Close the rod end of an air cylinder and hold the rod's bushing and seal. Measure forward from the tube's joint plane.

- Tube: 44.3 mm shoulder at 0; 41.32 mm pilot to 1 mm; 39.8 mm neck to 2.3 mm with a 1 mm O-ring.
- Piston: its 24 to 32 mm stop ring lands at 2.5 mm. Inside it the bushing may stand 0.9 mm proud.
- Bushing 19.11 x 6.35 mm; U-cup 15.875 x 20.64 x 2.38 mm.
- Retracted rod: spanner flats start at 12.9 mm and stay outside.
- On a 55.6 mm circle: No. 10-32 tie screws 23.4° either side of ±x, tips at 10.5 mm; No. 10 mounting screws at 45°, heads 7.9 x 4.8 mm, sunk.
- 1/8-27 NPT fitting on +x.
- Switch slots at ±y: floor 22.4 mm from the axis, 5.9 x 1.6 mm, mouth 4 mm.

Air 1.38 MPa; stop blow 9 kN; 5,000 a year.

The switch slots are undercut and run straight through, so the cover is a slice of a 6063-T6 extrusion, anodised. It is 12.7 mm thick: the port measures 10.64 mm over its chamfer, which leaves 0.83 mm to each broken edge, and the rod's flats stay 0.2 mm outside.

The tube pocket is 41.4 mm across and 2.5 mm deep. It squeezes the O-ring into 0.8 mm and its floor stops the piston. Pocket, bushing seat and seal groove are turned in one chucking, so the rod runs true to the tube. The bushing presses in from inside against a shoulder and ends 0.65 mm proud.

The air drilling opens under the stop ring, so a notch 0.5 mm deep leads air out from beneath a resting piston. The tie holes are tapped right through. The mounting holes are counterbored 5.1 mm, which sinks the heads by 0.3 mm.

The part in FreeCAD (millimetres):

```python
"""Front cover."""

import math
import FreeCAD as App
import Part
from FreeCAD import Vector

INCH = 25.4
EDGE = 0.2  # broken edges
LEAD = 0.3  # lead-in of pilots and seats
DRILL_POINT = 140
COVER_T = 12.7
COVER_D = 66.7  # over the four curved corners
COVER_W = 62  # over the plain flats
COVER_H = 50.4  # over lobes and rails
TUBE_D = 44.3  # the recess floors are flush with the tube
RECESS_W = 28.2
RECESS_SLOPE = 30
CORNER_R = 0.6
RAIL_W = 8.4
RAIL_FLOOR = 22.4  # from the axis
CHANNEL_W = 5.9
MOUTH_W = 4
LIP_T = 1.2
RAIL_R = 0.4
CHANNEL_R = 0.3
BOLT_CIRCLE = 55.6
MOUNT_ANGLE = 45
MOUNT_D = 5.5
CBORE_D = 8.7
CBORE_DEPTH = 5.1
CBORE_EDGE = 0.25
TIE_ANGLE = 23.4
TIE_D = 4.826
PORT_D = 10.24  # major diameter at the face
PORT_PITCH = INCH / 27
PORT_TAPER = 1 / 16  # on the diameter
PORT_THREAD_H = 0.8 * PORT_PITCH
PORT_MINOR_D = PORT_D - 2 * PORT_THREAD_H  # at the face
PORT_FLANKS = 60
PORT_ROOT_W = 0.04
PORT_THREAD = 8  # full thread: 4.1 hand tight, three turns by wrench and one of tolerance
PORT_DEPTH = 9.4  # with the thread's run-out
PORT_Z = COVER_T / 2
FEED_D = 2.5  # drillings from port to chamber
FEED_X = 13
FEED_PAST = 1.5  # each drilling runs past the other's axis
RELIEF_DEPTH = 0.5  # lets the air under a resting piston
RELIEF_D = 24  # inside diameter of the piston's stop ring
NOTCH_W = 3.175  # leads the air across the ring on which the piston stops
NOTCH_FROM = RELIEF_D / 2  # middle of its inner end
NOTCH_TO = 17  # middle of its outer end, well inside the gasket
SEAT_D = 41.4  # leaves the tube a shoulder that bears the mounting screws
SEAT_DEPTH = 2.5
SEAT_LEAD = 0.5  # length of the gasket's lead-in
SEAT_MOUTH = 0.2  # its depth: the mouth is as wide as the fitted gasket
GLAND_D = 16.2
GLAND_LIP = 1
CUP_GROOVE_D = 20.64  # 13/16 in
CUP_GROOVE_W = 2.6
BUSH_Z = 4.5
BUSH_SEAT_D = 19.05  # 3/4 in
SEAT_FLOOR = COVER_T - SEAT_DEPTH  # from a cover's outer face


def on_bolt_circle(angle):
    """Four places on the bolt circle, that angle to each side of the x axis."""
    turns = (angle, 180 - angle, 180 + angle, -angle)
    return [Vector(BOLT_CIRCLE / 2 * math.cos(math.radians(a)), BOLT_CIRCLE / 2 * math.sin(math.radians(a)), 0)
            for a in turns]


MOUNT_HOLES = on_bolt_circle(MOUNT_ANGLE)
TIE_HOLES = on_bolt_circle(TIE_ANGLE)
PORT_FACE = App.Placement(Vector(COVER_W / 2, 0, PORT_Z),
                          App.Rotation(Vector(0, 1, 0), Vector(0, 0, 1), Vector(1, 0, 0), "ZXY"))


def point_length(d, angle=DRILL_POINT):
    """Length of a drill's cone."""
    return d / 2 / math.tan(math.radians(angle / 2))


def section(points):
    """A closed half section from (radius, height) corners."""
    corners = [Vector(r, 0, z) for r, z in points]
    return Part.makePolygon(corners + corners[:1])


def revolved(points):
    """A half section revolved about z."""
    return Part.Face(section(points)).revolve(Vector(0, 0, 0), Vector(0, 0, 1), 360)


def blind_hole(d, depth, angle=DRILL_POINT):
    """What a drill takes out below z = 0, with its cone."""
    return revolved([(0, 0), (d / 2, 0), (d / 2, -depth), (0, -depth - point_length(d, angle))])


def port_bore():
    """The chamfered taper hole below z = 0, on which the pipe thread's crests lie."""
    minor, mouth = PORT_MINOR_D / 2, PORT_D / 2 + EDGE
    bevel = (mouth - minor) / (1 - PORT_TAPER / 2)  # 45 degrees, down to the taper
    return revolved([(0, 0), (mouth, 0), (mouth - bevel, -bevel),
                     (minor - PORT_TAPER * PORT_DEPTH / 2, -PORT_DEPTH), (0, -PORT_DEPTH)])


def port_groove():
    """The pipe thread's groove below z = 0. It is drawn in full, as its flanks and crests are the sealing faces."""
    cone, root = math.atan(PORT_TAPER / 2), (PORT_D - PORT_TAPER * PORT_THREAD) / 2
    depth = PORT_THREAD_H + PORT_ROOT_W / 2  # a little past the crests
    tip = PORT_ROOT_W / 2
    wide = tip + depth * math.tan(math.radians(PORT_FLANKS / 2))
    # Pitch and height are measured along the cone
    path = Part.makeHelix(PORT_PITCH / math.cos(cone), PORT_THREAD / math.cos(cone), root, math.degrees(cone))
    vee = section([(root, -tip), (root, tip), (root - depth, wide), (root - depth, -wide)])
    groove = path.makePipeShell([vee], True, True)
    return groove.translated(Vector(0, 0, -PORT_THREAD))


def arc(center, radius, start, end):
    """The short arc between two directions from its centre."""
    a, b = Vector(start).normalize(), Vector(end).normalize()
    middle = (a + b).normalize()
    return Part.Arc(center + a * radius, center + middle * radius, center + b * radius).toShape()


def rounded_line(points, radii):
    """Edges of an open polyline, with a radius for each inner corner."""
    edges, last = [], points[0]
    for before, corner, after, radius in zip(points, points[1:], points[2:], radii):
        u, v = (before - corner).normalize(), (after - corner).normalize()
        half = u.getAngle(v) / 2
        start = corner + u * (radius / math.tan(half))
        end = corner + v * (radius / math.tan(half))
        center = corner + (u + v).normalize() * (radius / math.sin(half))
        edges += [Part.LineSegment(last, start).toShape(), arc(center, radius, start - center, end - center)]
        last = end
    return edges + [Part.LineSegment(last, points[-1]).toShape()]


def rail_edges():
    """Half of a lipped switch rail, from the lip's top to the channel's middle."""
    lip_x, top = (MOUTH_W + LIP_T) / 2, COVER_H / 2
    lip = Part.Arc(Vector(lip_x, top, 0), Vector(MOUTH_W / 2, top - LIP_T / 2, 0), Vector(lip_x, top - LIP_T, 0))
    channel = [Vector(lip_x, top - LIP_T, 0), Vector(CHANNEL_W / 2, top - LIP_T, 0),
               Vector(CHANNEL_W / 2, RAIL_FLOOR, 0), Vector(0, RAIL_FLOOR, 0)]
    return [lip.toShape()] + rounded_line(channel, [CHANNEL_R, CHANNEL_R])


def cover_profile():
    """The covers' extrusion: a round with two flats, four lobes and two recesses that hold the rails."""
    depth = (COVER_H - TUBE_D) / 2
    mouth = RECESS_W + 2 * depth * math.tan(math.radians(RECESS_SLOPE))
    side, top, inner = COVER_W / 2, COVER_H / 2, COVER_D / 2 - CORNER_R
    # Centres of the corner radii at both ends of the round
    low = Vector(side - CORNER_R, math.sqrt(inner ** 2 - (side - CORNER_R) ** 2), 0)
    high = Vector(math.sqrt(inner ** 2 - (top - CORNER_R) ** 2), top - CORNER_R, 0)
    quarter = [
        Part.LineSegment(Vector(side, 0, 0), Vector(side, low.y, 0)).toShape(),
        arc(low, CORNER_R, Vector(1, 0, 0), low),
        arc(Vector(0, 0, 0), COVER_D / 2, low, high),
        arc(high, CORNER_R, high, Vector(0, 1, 0)),
    ]
    recess = [Vector(high.x, top, 0), Vector(mouth / 2, top, 0), Vector(RECESS_W / 2, TUBE_D / 2, 0),
              Vector(RAIL_W / 2, TUBE_D / 2, 0), Vector(RAIL_W / 2, top, 0), Vector((MOUTH_W + LIP_T) / 2, top, 0)]
    quarter += rounded_line(recess, [CORNER_R, CORNER_R, RAIL_R, RAIL_R])
    quarter += rail_edges()
    # Each mirrored run goes on from where the last one ends
    half = quarter + [e.mirror(Vector(0, 0, 0), Vector(1, 0, 0)) for e in reversed(quarter)]
    outline = half + [e.mirror(Vector(0, 0, 0), Vector(0, 1, 0)) for e in reversed(half)]
    return Part.Face(Part.Wire(outline))


def cover_blank():
    """What both covers share: profile, tube seat, mounting holes and port. The outer face is z = 0."""
    feed_across = blind_hole(FEED_D, COVER_W / 2 - FEED_X + FEED_PAST)
    feed_along = blind_hole(FEED_D, COVER_T - PORT_Z + FEED_PAST)
    cover = cover_profile().extrude(Vector(0, 0, COVER_T)).removeSplitter()
    cover = cover.makeChamfer(EDGE, [e for e in cover.Edges if e.BoundBox.ZLength < EDGE])
    # Tube seat
    cover = cover.cut(revolved([(0, SEAT_FLOOR), (SEAT_D / 2, SEAT_FLOOR), (SEAT_D / 2, COVER_T - SEAT_LEAD),
                                (SEAT_D / 2 + SEAT_MOUTH, COVER_T), (0, COVER_T)]))
    # Mounting holes
    mount = revolved([(0, 0), (CBORE_D / 2 + CBORE_EDGE, 0), (CBORE_D / 2, CBORE_EDGE), (CBORE_D / 2, CBORE_DEPTH),
                      (MOUNT_D / 2, CBORE_DEPTH), (MOUNT_D / 2, COVER_T - EDGE), (MOUNT_D / 2 + EDGE, COVER_T),
                      (0, COVER_T)])
    for place in MOUNT_HOLES:
        cover = cover.cut(mount.translated(place))
    # Port and its way to the chamber
    for tool in (port_bore(), port_groove(), feed_across):
        cover = cover.cut(tool.transformed(PORT_FACE.toMatrix()))
    cover = cover.cut(feed_along.translated(Vector(FEED_X, 0, COVER_T)))
    r, z = NOTCH_W / 2, SEAT_FLOOR
    notch = Part.Wire([
        Part.LineSegment(Vector(NOTCH_FROM, -r, z), Vector(NOTCH_TO, -r, z)).toShape(),
        Part.Arc(Vector(NOTCH_TO, -r, z), Vector(NOTCH_TO + r, 0, z), Vector(NOTCH_TO, r, z)).toShape(),
        Part.LineSegment(Vector(NOTCH_TO, r, z), Vector(NOTCH_FROM, r, z)).toShape(),
        Part.Arc(Vector(NOTCH_FROM, r, z), Vector(NOTCH_FROM - r, 0, z), Vector(NOTCH_FROM, -r, z)).toShape(),
    ])
    return cover.cut(Part.Face(notch).extrude(Vector(0, 0, -RELIEF_DEPTH)))


gland, groove, seat = GLAND_D / 2, CUP_GROOVE_D / 2, BUSH_SEAT_D / 2
groove_top = GLAND_LIP + CUP_GROOVE_W
cover = cover_blank()
# No. 10-32 UNF through
tie = revolved([(0, 0), (TIE_D / 2, 0), (TIE_D / 2, COVER_T - LEAD), (TIE_D / 2 + LEAD, COVER_T), (0, COVER_T)])
for place in TIE_HOLES:
    cover = cover.cut(tie.translated(place))
# Rod hole, seal groove and bushing seat
cover = cover.cut(revolved([(0, 0), (gland + EDGE, 0), (gland, EDGE), (gland, GLAND_LIP), (groove, GLAND_LIP),
                            (groove, groove_top), (gland, groove_top), (gland, BUSH_Z), (seat, BUSH_Z),
                            (seat, SEAT_FLOOR - SEAT_LEAD), (seat + LEAD, SEAT_FLOOR), (0, SEAT_FLOOR)]))

result = cover
Part.show(result)
```
